The moving arcing contact of a 12 kV gas circuit breaker is a ring of six copper-alloy spring fingers, 20 mm outside and 16 mm inside, parted by 0.8 mm slits. Each finger needs an end piece that takes the arc. We need 18,000 a year, six per breaker pole.

Measure from the finger's end face, on the contact's axis. The fixed pin is 14 mm across with a rounded end. As it enters, it must push each finger 0.5 mm outward for contact force, touching only your piece. A sleeve of 22 mm bore surrounds the fingers, and its end wall starts 6 mm beyond the end face.

Faults reach 31.5 kA, with an 80 kA peak, and the arc burns on this piece until a current zero. It works in sealed SF6 for 2,000 operations without service. The pieces must not bridge the slits.

The piece has to survive an arc and still make contact afterwards. Tungsten-copper does both: the tungsten skeleton resists erosion and the copper in it carries the current. It is pressed to shape, sintered and infiltrated. At 18,000 a year a press tool pays, and no face is undercut along the pressing axis.

The six lips form a 13 mm opening for the 14 mm pin. A lip curved to the opening's own 6.5 mm radius would meet the pin only at its two edges and move the finger 0.56 mm, 0.06 mm too far. So the lip's face has the pin's 7 mm radius, with its middle 6.5 mm from the contact's axis. The pin then bears across the lip and moves the finger 0.5 mm. The entry flares to 16 mm to catch the pin. Behind the lip the bore widens to 14 mm, which keeps contact at the lip.

Each tip stands 5 mm beyond its finger, 1 mm short of the sleeve's wall. It spans 54 degrees, leaving about 0.7 mm between neighbouring lips.

It is brazed on. The end face alone offers 17 mm², so a lap reaches 7 mm into the finger's bore and adds 8 × 0.94 × 7 = 53 mm².

The model, in build123d:

```python
"""Tulip tip. Caps a finger's end and laps into its bore."""

from build123d import *

ARC_D = 14
TULIP_D = 20
TULIP_BORE = 16
SLITS = 6
TULIP_GRIP, TULIP_TIP, TULIP_LAP, TULIP_TIP_ARC = 0.5, 5, 7, 54  # the lip's middle stands 0.5 inside the pin's radius; bending a finger by 0.5 takes 18 N


def half_section(corners):
    """A sketch of corners (radius, height), or (radius, height, blend)."""
    with BuildSketch(Plane.XZ, mode=Mode.PRIVATE) as section:
        with BuildLine():
            Polyline(*[corner[:2] for corner in corners], close=True)
        make_face()
        for r, z, *blend in corners:
            if blend:
                fillet(section.vertices().sort_by_distance((r, z, 0))[0], *blend)
    return section.sketch


with BuildPart() as tip:
    pin, bore, r = ARC_D / 2, TULIP_BORE / 2, TULIP_D / 2
    section = half_section([(pin - 1, TULIP_TIP), (pin - 1, -TULIP_LAP),
                            (bore, -TULIP_LAP), (bore, 0), (r, 0), (r, TULIP_TIP, 1.5)])
    revolve(Rot(0, 0, (360 / SLITS - TULIP_TIP_ARC) / 2) * section, Axis.Z, TULIP_TIP_ARC)
    # the inside has the pin's radius, about the axis on which the pin lies once the finger is bent aside
    inside = half_section([(0, TULIP_TIP), (pin + 1.5, TULIP_TIP), (pin, TULIP_TIP - 2, 2), (pin, -1),
                           (pin + TULIP_GRIP, -TULIP_LAP), (0, -TULIP_LAP)])
    at_pin = Rot(0, 0, 180 + 180 / SLITS) * Pos(TULIP_GRIP, 0, 0)
    revolve(at_pin * inside, Axis(at_pin.position, (0, 0, 1)), mode=Mode.SUBTRACT)

result = tip.part
```
